The engine housing of a small dumper stands on the chassis by its two front posts. Two M8 screws go through each post's foot, and this piece lies under their heads. x runs rearward from the post's front edge, z up from its lower edge.

- The foot is flat, painted plate, 93 mm long and at least 30 mm high.
- Screws at x 42 and 77, z 12. They are M8 × 30 button heads, 14 mm across.
- Besides this piece they clamp 4.8 mm of post, up to 4 mm of shims, a 6.4 mm bracket and a 1.6 mm washer, and the lock nut is 9.2 mm high.
- The housing shakes on rough ground, so the screws are done up hard.
- Outdoors. Two per machine, 120 a year.

A 14 mm head over a 9 mm hole bears on a ring only 2.5 mm wide, which would cut into the post's paint as the screw is tightened. One plate under both heads takes that cutting instead: being held by two screws it can't turn, so it doesn't scrape the post. It also spreads the clamping, but only about 2 mm beyond each head.

The screw's length limits its thickness. With the thickest shims the other layers and the nut take 26 mm of the 30. That leaves 4 mm, so 3 mm plate fits and still lets the screw come through the nut. The next stock plate, 4.76 mm, would not.

I laser-cut it from S235 and powder-coat it. The heads cut its own coat as they turn, so that is touched up once the screws are tight. It is 93 mm long, the full foot, and 24 mm high, so the screws lie on its middle line with 7.5 mm of plate above and below each hole. The holes are 9 mm and the corners are rounded to 4 mm.

The model, in FreeCAD:

```python
"""Post plate. Lies under the two screws at a front post's foot.

Drawn flat: x = 1410 is the post's front edge, y = 484 its lower edge with y upward, and z runs through the plate's thickness.
"""

import FreeCAD as App
import Part
from FreeCAD import Vector

T3 = 3.04
CLEAR = {3: 3.2, 4: 4.5, 6: 6.6, 8: 9, 10: 11, 14: 14.5, 20: 21}  # holes that screws pass through
HOUSING_FRONT = 1410
OUTRIGGER_SCREWS = ((1452, 496), (1487, 496))
POST_PLATE = ((HOUSING_FRONT, 1503), (484, 508))


def plate(x0, x1, y0, y1, radius, thickness):
    """A plate with rounded corners."""
    box = Part.makeBox(x1 - x0, y1 - y0, thickness, Vector(x0, y0, 0))
    corners = [e for e in box.Edges if e.BoundBox.ZLength > thickness / 2]
    return box.makeFillet(radius, corners)


def holes(points, diameter, depth):
    """Holes from the XY plane along its normal."""
    return [Part.makeCylinder(diameter / 2, depth, Vector(x, y, 0)) for x, y in points]


part = plate(*POST_PLATE[0], *POST_PLATE[1], 4, T3)
part = part.cut(holes(OUTRIGGER_SCREWS, CLEAR[8], T3))

result = part
Part.show(result)
```
